A wearer's residual limb, here about 98 mm wide and 110 deep at mid-height and different for each of 30 wearers a year, has to be joined to a treadmill prosthesis that bends the joint with up to 180 N·m. From the centre of the vacuum pump's top face below, four M6 screws on a 36 mm square enter the 10 mm bosses of a metal plate, 48 mm square and 5 thick, that lies inside the cup with its underside 13 mm up; air is drawn through a 3 mm port in the centre, sealed by an 8 × 2.5 mm O-ring, and a 10 × 2 mm ring sits round each boss. A neoprene sleeve, rolled over the outside to 198 mm up, closes the top, the knee must be free to bend, and sweat is constant.

No two are alike, so the socket is printed in PA12 to the wearer's shape, then painted, because a vacuum must hold inside.

The bending goes in at the floor and out at the brim, and the wall follows it: 4.5 mm at the base, 3 at the calf, then a 9 mm collar below the brim. The brim is about 20 mm lower behind the knee than over the shin, and is rounded to 4 mm inside.

The floor is 13 mm thick under the plate, which lies in a bed with a 2.5 mm corner radius, since a sharp corner there would start a crack. The bed's two front corners cut into the wall, and leave it under 3 mm thick there instead of 4.5. Grooves underneath squeeze every O-ring by a fifth: 2 mm deep for the 2.5 mm cord, and 1.6 mm wide beside each boss for the 2 mm cord.

I estimate 17 to 18 MPa at full torque, near what nylon bears for long. A loaded trial must come before a wearer does.

The model, in build123d:

```python
"""Socket."""

from build123d import *

EDGE_BREAK = 0.4
PYRAMID_HOLES = 36
SLEEVE_T = 3
SLEEVE_TOP = 198
SOCKET_BASE, SOCKET_FLOOR, SOCKET_FLOOR_R = 68, 13, 12
BRIM_Z, BRIM_TILT, BRIM_INNER_R, BRIM_OUTER_R = 163, 9, 4, 2  # high over the shin, low behind the knee, flared and rounded
ANCHOR_W = 48
ANCHOR_T = 5
ANCHOR_BOSS = 10
ANCHOR_PLAY = 0.25
BED_R = 2.5
PORT_D = 3
RING_BORE = 8
RING_GROOVE_W = 3.2
RING_GROOVE = 2
BOSS_GLAND = 13.2
BOSS_GLAND_L = 2.5
LEG_ROWS = [(-1, -37, 45, 80, 0, 4.5), (21, -40, 50, 86, 0, 4.5), (43, -47, 60, 97, 0, 4), (65, -54, 65, 107, 0, 3), (87, -57, 66, 111, 2, 3), (109, -58, 66, 112, 5, 3.5), (127, -58, 67, 112, 8, 5.5),
            (141, -59, 68, 113, 9, 7.5), (154, -61, 73, 119, 9, 9), (167, -63, 73, 121, 8, 6), (182, -65, 74, 125, 6, 6), (199, -68, 79, 132, 4, 6), (216, -72, 83, 138, 2, 6), (233, -76, 85, 144, 0, 6)]
UP = (Align.CENTER, Align.CENTER, Align.MIN)


def profile(*corners):
    """A closed outline through (x, y) or (x, y, radius) corners."""
    with BuildSketch() as sketch:
        Polygon(*[c[:2] for c in corners], align=None)
        for x, y, *radius in corners:
            if radius:
                fillet(sketch.vertices().sort_by_distance((x, y, 0))[0], radius[0])
    return sketch.sketch


def lathe_shape(*corners):
    """A solid of revolution about z from (radius, z) corners."""
    with BuildPart() as solid:
        with BuildSketch(Plane.XZ):
            add(profile(*corners))
        revolve(axis=Axis.Z)
    return solid.part


def seat(d, depth, lead=EDGE_BREAK):
    """A bore with a lead-in, down from z = 0."""
    return lathe_shape((0, 0), (d / 2 + lead, 0), (d / 2, -lead), (d / 2, -depth), (0, -depth))


def make_ring(outer, bore, length):
    with BuildPart() as ring:
        Cylinder(outer / 2, length, align=UP)
        Hole(bore / 2)
    return ring.part


def leg(inset, hollow=False):
    """The leg's shape, so far inside the sleeve's outside; hollow: further in by the socket's wall."""
    with BuildPart() as shape:
        for z, front, back, wide, tilt, wall in LEG_ROWS:
            with BuildSketch(Plane(Location(((front + back) / 2, 0, z), (0, tilt, 0)))):
                Ellipse((back - front) / 2 - inset - hollow * wall, wide / 2 - inset - hollow * wall)
        loft()
    return shape.part


trim = Plane(Location((0, 0, BRIM_Z), (0, BRIM_TILT, 0)))
with BuildPart() as socket:
    add(leg(SLEEVE_T))
    add(lathe_shape((0, 0), (SOCKET_BASE / 2, 0), (SOCKET_BASE / 2, 3), (90, 55), (90, SLEEVE_TOP), (0, SLEEVE_TOP)), mode=Mode.INTERSECT)
    split(bisect_by=trim, keep=Keep.BOTTOM)
    with BuildPart(mode=Mode.SUBTRACT) as room:
        add(leg(SLEEVE_T, hollow=True))
        split(bisect_by=Plane.XY.offset(SOCKET_FLOOR + ANCHOR_T))
        fillet(room.faces().sort_by(Axis.Z)[0].edges(), SOCKET_FLOOR_R)
    fillet(socket.faces().filter_by(trim)[0].inner_wires()[0].edges(), BRIM_INNER_R)
    fillet(socket.faces().filter_by(trim)[0].outer_wire().edges(), BRIM_OUTER_R)
    with BuildPart(mode=Mode.SUBTRACT) as bed:  # of the four-hole plate
        with BuildSketch(Plane.XY.offset(SOCKET_FLOOR)):
            RectangleRounded(ANCHOR_W + 2 * BED_R, ANCHOR_W + 2 * BED_R, (ANCHOR_W - PYRAMID_HOLES) / 2 + BED_R)
        extrude(amount=4 * ANCHOR_T)
        fillet(bed.edges().group_by(Axis.Z)[0], BED_R)
    with GridLocations(PYRAMID_HOLES, PYRAMID_HOLES, 2, 2):
        Cylinder(ANCHOR_BOSS / 2 + ANCHOR_PLAY, SOCKET_FLOOR, align=UP, mode=Mode.SUBTRACT)
        with Locations(Rot(180, 0, 0)):
            add(seat(BOSS_GLAND, BOSS_GLAND_L), mode=Mode.SUBTRACT)
    Cylinder(PORT_D / 2, SOCKET_FLOOR, align=UP, mode=Mode.SUBTRACT)  # suction port to the pump
    add(make_ring(RING_BORE + 2 * RING_GROOVE_W, RING_BORE, RING_GROOVE), mode=Mode.SUBTRACT)

result = socket.part
```
